- Sits at the foot of a fixed gear pin and holds two gears at their right height.
- The pin is 1.97 mm across. From the pad at its foot (datum) to the pad at its far end is 12.4 mm. The two gears take up 3.8 and 6.7 mm of that, and the whole stack should float by 0.3 mm.
- A neighbouring gear wheel turns beside it from 0.1 to 1.1 mm above the datum. Its tips come within 1.77 mm of the pin's centre.
- The gear above it turns at about 2,600 rpm, in grease, with only light end thrust. That gear's bore opens to 2.4 mm at the face.
- Yearly need: 200,000.

The length follows from the stack: 12.4 - 3.8 - 6.7 - 0.3 = 1.6 mm.

The outside has to miss the passing wheel and still give the gear above something to sit on. At 3 mm across, with a 2.1 mm bore, the ring can shift 0.065 mm on its pin. That leaves 0.2 mm to the wheel's tips. The gear rests on the band between its own 2.4 mm mouth and the 3 mm edge, which is enough for light thrust.

It is a plain ring with square ends, turned and parted from free-cutting brass bar. Brass runs well against a hardened steel gear in grease. The bore only has to slide on, so it needs no reaming.

The model, in build123d:

```python
"""Rear spacer."""

from build123d import *

REAR_FLOOR = 3.7  # the rear plate is dished, and the first wheel runs in the dish
FACES = (1, 1, 1.6, 2.4, 3.7)  # the wheels' widths grow with their torque
WHEEL_GAPS = (0.6, 0.7, 0.6, 0.5)  # 0.2 of each is left when the wheels float and tilt toward each other
GEAR_FLOAT = 0.1  # each pin's stack floats three times as far
PAD_H = 0.2
SPACER_D, SPACER_BORE = 3, 2.1
WHEEL_Z = [REAR_FLOOR + PAD_H + GEAR_FLOAT + sum(FACES[:k]) + sum(WHEEL_GAPS[:k]) for k in range(len(FACES))]
REAR_SPACER_L = WHEEL_Z[1] - WHEEL_Z[0]


def half_section(*corners):
    """The sketch of a round piece, from corners (radius, z) or (radius, z, fillet)."""
    with BuildSketch() as outline:
        Polygon(*[c[:2] for c in corners], align=None)
        for r, z, size in (c for c in corners if len(c) == 3):
            fillet(outline.vertices().sort_by_distance((r, z, 0))[0], size)
    return Plane.XZ * outline.sketch


def tube_section(outer, bore, length, outer_chamfer=0, bore_chamfer=0):
    """The sketch of a ring that stands on z = 0."""
    r, b, c, d = outer / 2, bore / 2, outer_chamfer, bore_chamfer
    corners = [(b + d, 0), (r - c, 0), (r, c), (r, length - c), (r - c, length), (b + d, length), (b, length - d), (b, d)]
    return half_section(*dict.fromkeys(corners))


length = REAR_SPACER_L

with BuildPart() as spacer:
    revolve(tube_section(SPACER_D, SPACER_BORE, length), Axis.Z)

result = spacer.part
```
